Needed, four a year: the upper wall of a slot on the side of a small quadcopter's arm. Resin in the slot holds the steel socket of a landing strut. A motor sits right above, and one of its screws comes down beside the arm.

All positions count from the centre of the socket's top end, on the arm's side face, with x outward along the arm and z up.

- The socket is 3 mm thick and runs down and outward at 37 degrees, its axis 1.65 mm off the face. The slot is 3.3 mm wide, centred on it.
- The arm's carbon side reaches up to z = 5.4 and ends at x = 16.
- The motor screw is 2 mm thick, with its axis at x = 9.7, 2.7 mm off the face. Its tip is at z = 0.9.
- A 2 mm pin stands 2 mm out of the arm at (12.7, −3.1).
- In a hard landing the strut pushes with 125 N along its axis.

The screw decides the shape. A plain block 7 mm wide along the slot would run into it, so the inner end is mitred at 45 degrees. With the slot at 37 degrees, that cut lies within 8 degrees of level and passes about 1 mm under the screw's tip.

The outer end is mitred at 25 degrees the other way, which brings it roughly in line with the arm's end. What remains is 15.1 mm long at the slot and 4.9 mm at the top.

About 57 mm² of its back is glued to the arm. If it took the whole 125 N alone, that would be 2.2 MPa, which glued spruce bears. The wood is sawn from strip and weighs next to nothing.

Its 4 mm thickness covers the socket, which stands out 3.15 mm. One 2.05 mm hole, 2.3 mm deep, locates it on the pin, and the slot's edge sets its angle.

CAD program (OpenSCAD, mm):

```openscad
// Upper cheek.
//
// Here x runs down along the slot, y across it and upward, and z out of the arm.
// The origin is the brief's point x = 9.1, z = -0.4, 2 mm off the arm's side face; the glued back is z = -2.

$fn = 96;

dowel_hole = 2.05;
cheek_t = 4;
upper_cheek_l = 10;
upper_cheek_w = 7;
upper_cheek_mitres = [45, -25];
upper_cheek_dowels = [[4.5, 0]];
cheek_hole_depth = 2.3;
eps = 0.01;

first = upper_cheek_w / 2 * tan(upper_cheek_mitres[0]);
last = upper_cheek_w / 2 * tan(upper_cheek_mitres[1]);

module cheek() {
    difference() {
        linear_extrude(height = cheek_t, center = true)
            polygon([
                [-first, -upper_cheek_w / 2],
                [upper_cheek_l - last, -upper_cheek_w / 2],
                [upper_cheek_l + last, upper_cheek_w / 2],
                [first, upper_cheek_w / 2]
            ]);
        for (p = upper_cheek_dowels)
            translate([p[0], p[1], -cheek_t / 2 - eps])
                cylinder(d = dowel_hole, h = cheek_hole_depth + eps);
    }
}

cheek();
```
